A track's outer side plate needs a spacer between its top edge and the deck above. The gap is 9.5 mm.

Two M4 screws come up from below, through plate, spacer and deck. They are 24 mm apart along the track and 19 mm outboard of the belt's middle. The plate reaches from 14 to 27 mm outboard, with a chamfer on its outer top edge from 22.5 mm. The deck's ear above is 66 mm long, centred on the screws. The belt runs past beside the gap, with its edge 12.5 mm outboard, and must stay clear.

When the belt is changed, the spacer has to come away with the plate and leave the space under the deck open. Up to 330 N presses the deck down on one track. Sea water; 80 a year.

A plain loose block does this: 10 mm wide, 62 mm long and 9.5 mm high, with two 4.5 mm clearance holes. It has no threads, so once the two screws are out it slides away sideways and the belt can pass under the deck.

The block spans 14 to 24 mm outboard. That centres it on the screws and keeps it 1.5 mm clear of the belt. Its length stays within the deck's ear.

Strength is no issue. The two screws clamp the block with up to about 3 kN each, far more than the deck's 330 N. On the plate's 8.5 mm flat, all this makes about (2 x 3000 + 330) / (8.5 x 62 - 32) = 13 MPa, and 6061-T6 yields at about 240 MPa. Height matters more, since it sets the deck level with the track. So the block is milled from 6061-T6 flat bar, then turned over and faced to height. Anodising protects it in sea water.

CAD program (build123d, mm):

```python
"""Outer riser. Origin on the plate's top edge, midway between the two screws, 19 mm outboard of the belt's middle; X across the track, Y along it, Z up."""

import math
from build123d import *

CLEAR = {1.6: 1.8, 2: 2.4, 2.5: 2.9, 3: 3.4, 4: 4.5, 6: 6.6}  # ISO 273
POINT = math.tan(math.radians(20))  # 140 degree drill point
AXLE_Z = 27.5
PLATE_R = 20.5
MOUNT_AT = (64, 110)
PLATE_SCREW_AT = (75, 99)
DECK_Z = 57.5
BLOCK_W = 10
BLOCK_L = 62
BLOCK_Y = sum(MOUNT_AT) / 2
RISER_H = DECK_Z - AXLE_Z - PLATE_R
DOWN = (Align.CENTER, Align.CENTER, Align.MAX)
CUT = Mode.SUBTRACT


def top(z):
    return Plane.XY.offset(z)


def seats(plane, spots, sink=0):
    return [Location(plane) * Pos(x, y, -sink) for x, y in spots]


def bores(plane, spots, d, depth, lead=0, point=False):
    with Locations(*seats(plane, spots)):
        Cylinder(d / 2, depth, align=DOWN, mode=CUT)
        if lead:
            Cone(d / 2, d / 2 + lead, lead, align=DOWN, mode=CUT)
    if point:
        with Locations(*seats(plane, spots, depth)):
            Cone(0, d / 2, POINT * d / 2, align=DOWN, mode=CUT)


def oblong(xs, half, r):
    with BuildSketch() as shape:
        with Locations((sum(xs) / 2, 0)):
            RectangleRounded(xs[1] - xs[0], 2 * half, r)
    return shape.sketch


def rounded(w, h, r, grow=0):
    return oblong((-w / 2 - grow, w / 2 + grow), h / 2 + grow, r + grow)


BLOCK_HOLES, RISER_HOLES = ([(0, y - BLOCK_Y) for y in places] for places in (MOUNT_AT, PLATE_SCREW_AT))

with BuildPart() as riser:
    extrude(rounded(BLOCK_W, BLOCK_L, 1), RISER_H)
    bores(top(RISER_H), RISER_HOLES, CLEAR[4], RISER_H)

result = riser.part
```
